Above the pump of a pool robot, 15 m³/h leave upward through a round duct of 69 mm bore. This part must keep fingers off the propeller and obstruct the jet as little as possible, since the jet helps to hold the robot on the wall. Take the duct's top face, 74 mm across, as height 0. A cover plate lies from 2 to 4.5 mm above it, with a 73.4 mm hole on the same axis, and is screwed down after this part is in place. The propeller's blades reach up to −6 mm, and the head of its central screw to +0.3 mm. Lids close round the outlet and leave a circle of 84 mm above the plate. It sees strong sun and pool water, and 10,000 are made a year.

A flange 2 mm thick and 78 mm across fits exactly between duct and cover plate, so the grille needs no screws of its own. A collar rises from it through the plate's hole.

Three rings and eight spokes span the bore. They are 1.8 mm thick and 3.5 mm high, so they are stiff in the direction of a push and thin across the flow. The slots between the rings are under 8 mm wide, and about 72 % of the duct stays open, with the middle closed. The bars begin at 5 mm, which leaves 11 mm to the blades.

A disc 2 mm thick closes the middle ring, from 5 to 7 mm in height. Without it the ring would leave a hole 12.2 mm wide. That hole would look onto the screw head and not onto the blades, but a standard test finger is 12 mm thick: it would pass the hole and touch the head, which turns with the propeller at 3000 rpm. The disc lies over the propeller's 22 mm hub, and takes only 3 % of the duct. The grille with its disc should be checked with a test finger.

ASA keeps its strength in the sun. All bars run straight up, so a two-part mould forms them, gated on a small tab that the plate hides. The bars narrow upward and leave with the upper half. Beside them that half forms the collar's bore too, so the bore widens from 5 mm upward, to 68.9 mm at the top. If it went on narrowing as it does below the bars, it would catch that half by 0.08 mm.

The part in build123d (millimetres):

```python
"""Outlet grille. The duct's top face, height 0 in the brief, lies at z = 185.5 here."""

import math
from build123d import *

THIN = 2
RIB = 1.5
DRAFT = 1
FINE = 0.7  # draft on ribs, in bores and on faces that fit
OUTLET_R = 36.5
GRILLE_Z = (185.5, 190.5, 194)  # flange, underside of the bars, top
GRILLE_RINGS = (7, 16.5, 26)
GRILLE_SPOKES = 8
DUCT_R = 34.5


def pad(size, z0, z1, at=((0, 0),), r=0, mode=Mode.ADD, draft=DRAFT, turn=0, on=Plane.XY):
    """Blocks of that size at z0 that run to z1 and narrow by their draft; r rounds the upright corners."""
    with BuildSketch(on.offset(z0)) as outline:
        with Locations(*at):
            RectangleRounded(*size, r, rotation=turn) if r else Rectangle(*size, rotation=turn)
    extrude(outline.sketch, amount=abs(z1 - z0), dir=on.z_dir * (1 if z1 > z0 else -1), taper=draft, mode=mode)


def polar(r, count, start=0):
    return [(r * math.cos(math.radians(start + 360 * k / count)), r * math.sin(math.radians(start + 360 * k / count))) for k in range(count)]


def spokes(r0, r1, count, z0, z1, start=0, thick=RIB):
    """Radial ribs that stand on z0."""
    for k, spot in enumerate(polar((r0 + r1) / 2, count, start)):
        pad((r1 - r0, thick + 0.3), z0, z1, [spot], draft=FINE, turn=start + 360 * k / count)


def turned(*points, mode=Mode.ADD):
    """Revolves an outline of (radius, z) about Z."""
    with BuildSketch(Plane.XZ) as outline:
        Polygon(*points, align=None)
    revolve(outline.sketch, Axis.Z, mode=mode)


flange, under, top = GRILLE_Z
with BuildPart() as grille:
    turned((DUCT_R, flange), (OUTLET_R + 2.5, flange), (OUTLET_R + 2.5, flange + THIN), (OUTLET_R, flange + THIN), (OUTLET_R - 0.2, top - 0.6), (OUTLET_R - 0.8, top), (DUCT_R - 0.05, top), (DUCT_R - 0.12, under))  # beside the bars the bore widens upward, to free the mould's upper half
    for r in GRILLE_RINGS:
        turned((r - 0.9, under), (r + 0.9, under), (r + 0.8, top), (r - 0.8, top))
    turned((0, under), (GRILLE_RINGS[0], under), (GRILLE_RINGS[0], under + THIN), (0, under + THIN))  # this disc keeps fingers off the propeller's screw
    spokes(GRILLE_RINGS[0], DUCT_R + 0.5, GRILLE_SPOKES, under, top)
    pad((4, 5), flange, flange + THIN, [(OUTLET_R + 3.5, 0)])  # tab for the gate

result = grille.part
```
